Behind the blossom of a motor-driven toy flower, one piece has to carry the hub with its ten petals on the gearbox and hide the works from the front, like the cup of a real flower. Distances run forward from the gearbox's front face, radii from the flower's axis.

- Gearbox: a square nose, 8 mm across and 6 mm long, with crush ribs. The case round it has a radius of 12.3 mm.
- Hub: its rear face stands at 16.4 mm and has a square hole, 7 mm across and 3.6 deep.
- Both joints are pushed together by a child's hand and must keep the hub from turning.
- A 2 mm shaft turns along the axis.
- Turning gears in front reach back to 12.7 mm at a radius of 20 mm, and to 14.1 at 16.
- Load: 59 g, centred at about 20 mm; torque 25 mN m at stall.
- Indoors. It is seen from all sides. 50,000 a year.

The loads are small: 0.58 N × 20 mm is 12 N mm. What counts is a straight, tight fit and a good-looking cup, so I mould it in ABS as a trumpet with a square column inside.

The trumpet starts at 12 mm radius, 0.3 inside the case's outline, and flares to 20 mm with a rounded rim. The rim ends at 11.8 mm, 0.9 behind the gears. The wall is about 1.3 mm and thickens to 2.2 at the rim.

The column is 11 mm square and ends at 16.4 mm, which sets the hub's place. Its 8 mm socket is much deeper than the nose needs, 15.1 mm, because that cores the column to even walls of 1.5 mm. On its end stands a 7.05 mm square key, 3.4 long, with crush ribs that take up scatter in the hub's hole. Both joints are square, so neither can turn. A 3.6 mm hole lets the shaft through without touching.

The part in CadQuery (millimetres):

```python
"""Dish. z runs forward along the flower's axis, and y points down. z = 0 is the hub's middle plane, 20 ahead of the gearbox's front face."""

from math import radians, tan
import cadquery as cq

DRAFT = 1.0                 # degrees, on walls over 3 high
SEAT_DRAFT = 0.6            # degrees, on the column and its socket; the short key has none
GRIP = 0.05                 # interference of push fits, plastic in plastic
CRUSH = 0.2                 # the same over their crush ribs, which take up the moulding's scatter
PLAY = 0.2                  # running clearance of moulded pieces
LEAD = 0.3                  # lead-in chamfer
CASE_FRONT = 20
NOSE_W = 8
HUB_Y = 40
DISH_NECK, DISH_R, DISH_FRONT = 12, 20, -8.2
HUB_T = 3.6
KEY_W = 7


def square(w, corner=0.6):
    return cq.Sketch().rect(w, w).vertices().fillet(corner)


def crush_rib(length):
    """A crush rib along z, which presses toward +x and runs out toward its far end."""
    crest = cq.Wire.makePolygon(
        [cq.Vector(CRUSH / 2, 0, 0), cq.Vector(CRUSH / 2 - 0.4, 0.4, 0), cq.Vector(CRUSH / 2 - 0.4, -0.4, 0)],
        close=True,
    )
    return cq.Solid.makeLoft(
        [crest, crest.moved(cq.Location((0, 0, length - 0.5))), crest.moved(cq.Location((-0.25, 0, length - 0.15)))],
        True,
    )


def nose_section(extra=0):
    """The section of the gearbox's nose: a square whose top and bottom fall away by 1 degree to both sides of the middle."""
    w = (NOSE_W + extra) / 2
    edge = w - w * tan(radians(DRAFT))
    return [(w, edge), (0, w), (-w, edge), (-w, -edge), (0, -w), (w, -edge)]


rear, wall = CASE_FRONT - HUB_Y, 1.3

dish = (
    cq.Workplane("XZ")
    .moveTo(0, rear)
    .lineTo(DISH_NECK, rear)
    .threePointArc((14.6, rear + 6), (DISH_R - 0.5, DISH_FRONT - 1.7))
    .threePointArc((DISH_R, DISH_FRONT - 0.9), (DISH_R - 0.3, DISH_FRONT))
    .lineTo(DISH_R - 1.9, DISH_FRONT)
    .threePointArc((13.5, rear + 6.7), (DISH_NECK - wall + 0.3, rear + wall))
    .lineTo(0, rear + wall)
    .close()
    .revolve(360, (0, 0), (0, 1))
)

column = (
    cq.Workplane("XY", origin=(0, 0, rear + wall))
    .placeSketch(square(NOSE_W + 3, 1.5))
    .extrude(-HUB_T - rear - wall, taper=SEAT_DRAFT)
)

# The ribbed square that goes into the hub's hole
key_length = HUB_T - PLAY - LEAD
key = (
    cq.Workplane("XY", origin=(0, 0, -HUB_T))
    .placeSketch(square(KEY_W + GRIP))
    .extrude(key_length)
)
lead_in = (
    cq.Workplane("XY", origin=(0, 0, -HUB_T + key_length))
    .placeSketch(square(KEY_W + GRIP))
    .extrude(LEAD, taper=40)
)
key = key.union(lead_in)
rib = crush_rib(key_length)
for angle in (0, 90, 180, 270):
    for y in (-2, 2):
        place = cq.Location((0, 0, -HUB_T), (0, 0, 1), angle) * cq.Location((KEY_W / 2, y, 0))
        key = key.union(cq.Workplane(obj=rib.moved(place)))

socket_depth = -HUB_T - wall - (rear - 0.5)
socket = (
    cq.Workplane("XY", origin=(0, 0, rear - 0.5))
    .polyline(nose_section())
    .close()
    .workplane(offset=socket_depth)
    .polyline(nose_section(-2 * socket_depth * tan(radians(SEAT_DRAFT))))
    .close()
    .loft(ruled=True)
)
bore = cq.Workplane("XY", origin=(0, 0, -6)).circle(1.8).extrude(6, taper=-DRAFT)
dimples = (
    cq.Workplane("XY", origin=(0, 0, rear))
    .pushPoints([(-4.4, -8.6), (4.4, -8.6)])
    .circle(3 / 2)
    .extrude(0.4)
)

result = dish.union(column).union(key).cut(socket).cut(bore).cut(dimples)
```
